A hand winch has to be held on one face of a 114.3 mm square steel mast tube whose corners have 6.35 mm radii. Its base plate is 80 x 165 mm and 3 mm thick. From the base's lower edge and the centreline, its M10 bolts sit at 16 mm high, 20 mm to either side, and at 55 mm on the centre. The rope pulls up with 1.8 kN, 105 mm out from the base. At 159.5 mm a 12 mm safety pin comes through the tube and sticks out 18 mm from its face; a spring clip must go into it from above. The back of the bolts cannot be reached once the winch is on. Outdoors, 600 a year.

The pin and its clip need a hollow between winch and tube that is open at the top, and a steel channel gives just that. I use 95.25 x 25.4 mm with 6.35 mm walls, in S235, its flanges welded to the tube. They land within 47.6 mm of the centre, on the tube's flat. Inside are 19 mm, so the pin's tip clears the web by 1 mm.

Sawn to 165 mm, the channel backs the whole base. The rope's 1,800 N x 0.105 m = 189 N·m presses the base's top edge inward and pulls at the lower bolts with only about 0.5 kN each. Three 12.5 mm holes take weld nuts on the hidden side. These are plugged while the bracket is galvanised with the mast.

CAD program (CadQuery, mm):

```python
"""Winch bracket."""

import cadquery as cq

HEAVY = 6.35
CHANNEL_W = 95.25
CHANNEL_H = 25.4
WINCH_H = 165
WINCH_BOLTS, WELD_NUT_HOLE = ((-20, 16), (20, 16), (0, 55)), 12.5  # for DIN 929 M10 nuts

channel = cq.Workplane("XY").box(CHANNEL_H, CHANNEL_W, WINCH_H, centered=(False, True, False))
inside = cq.Workplane("XY", origin=(HEAVY, 0, 0)).box(
    CHANNEL_H, CHANNEL_W - 2 * HEAVY, WINCH_H, centered=(False, True, False)
)
bolt_holes = cq.Workplane("YZ").pushPoints(WINCH_BOLTS).circle(WELD_NUT_HOLE / 2).extrude(HEAVY)

result = channel.cut(inside).cut(bolt_holes)
```
